A small fibre ferrule sits on the pins of a plastic lens block and must be kept pressed against it, without glue, through shock and heat up to 85 °C. Design what holds it.

Take the joint between the two as x = 0 and the circuit board as z = 0. The ferrule reaches back to x = −4, is 5 wide, and runs from z 0.9 to 2.9. Eight fibres, 2 wide in all, leave the middle of its rear face. The block's top is flat at z 3.2 up to x 6.6. It then slopes down to x 7.45 at z 2.2; below z 1.9 its end steps back to x 7.0. A mirror recess in the top, 3 wide, must not be touched inside.

An identical pair stands 5.8 to the side, the case is 4.45 above the board, and a processor begins at x 8.6. Fitted from above, 200,000 a year.

A bent strip that hooks over both ends needs no room at the sides, where the next ferrule is only 0.8 away. I stamp it from 0.2 spring steel (301), 4.8 wide.

Its back lies flat on the block's top and bridges the mirror recess. At one end a leg runs down the slope and snaps in below the step at z 1.9, so pressing the back down fits it. At the other end a leg reaches behind the ferrule, to z 1.5, and pushes it towards the block.

The fibres come out just there, so that leg is a fork: a slot 3 wide leaves two tines of 0.9, clear of the fibres by 0.5 a side. The slot's root lies above the ferrule.

Both bends have an inner radius of 0.8, four thicknesses, which hard spring strip takes without cracking. The legs are bent past their fitted angle, for preload: unsprung, each overlaps its seat by 0.1. With only 0.04, one degree off at each bend with 0.05 off in the back's length would use up both, and some clips would leave the ferrule loose; with 0.1, the same errors leave about half. The leg at the step ends at z 1, so that its tip, bent in this far, stays clear of the block's end. The force of the preload is to be measured on first samples.

The part in CadQuery (millimetres):

```python
"""Ferrule clip."""

import cadquery as cq

HEIGHT = 8.5
CARD_T = 1.0
BOARD_SEAT = HEIGHT - 2.25  # QSFP-DD card height: the board's back, measured from the module's heat-sink face
BOARD_Z = BOARD_SEAT - CARD_T  # the board's face under the lens block, measured likewise; the clip itself is drawn with this face at z = 0
NOSE_TOP = 10
NOSE_BOTTOM = -3.3
AXIS = (NOSE_TOP + NOSE_BOTTOM) / 2
LENS = (7.5, 5.4, 3.2)
BEAM_Z = BOARD_Z - AXIS
INNER = (4, 5, 2)
CLIP_T, CLIP_R, CLIP_W, FORK_W, FORK_X = 0.2, 0.8, 4.8, 3, -3.2
CLIP_Z = LENS[2] + CLIP_T / 2  # the clip's back seats on the lens block
# unsprung, each leg overlaps its seat by 0.1, for preload
CLIP_PATH = [(-INNER[0] + 0.01, BEAM_Z - 0.4), (-INNER[0] - 0.9, CLIP_Z), (LENS[0] + 0.6, CLIP_Z), (LENS[0] - 0.37, 1)]


def strip(path, radius, thickness):
    """The edge view of a bent strip, from its middle line and the inner radius."""
    points = [cq.Vector(*p) for p in path]
    normals = [cq.Vector(a.y - b.y, b.x - a.x).normalized() for a, b in zip(points, points[1:])]
    mitres = [(m + n) * (1 / (1 + m.dot(n))) for m, n in zip(normals, normals[1:])]
    offsets = [n * (thickness / 2) for n in [normals[0], *mitres, normals[-1]]]
    inner = [p - d for p, d in zip(points, offsets)]
    outer = [p + d for p, d in zip(points, offsets)]
    return (
        cq.Sketch()
        .polygon(inner + outer[::-1] + inner[:1])
        .vertices(">>Y[-2]")
        .fillet(radius)
        .reset()
        .vertices(">Y")
        .fillet(radius + thickness)
        .reset()
    )


clip = cq.Workplane("XZ").placeSketch(strip(CLIP_PATH, CLIP_R, CLIP_T)).extrude(CLIP_W / 2, both=True)
# the fork straddles the fibres, and its root lies above the ferrule
fork = cq.Workplane("XY").box(3, FORK_W, 10, centered=(False, True, True)).translate((FORK_X - 3, 0, 0))

result = clip.cut(fork)
```
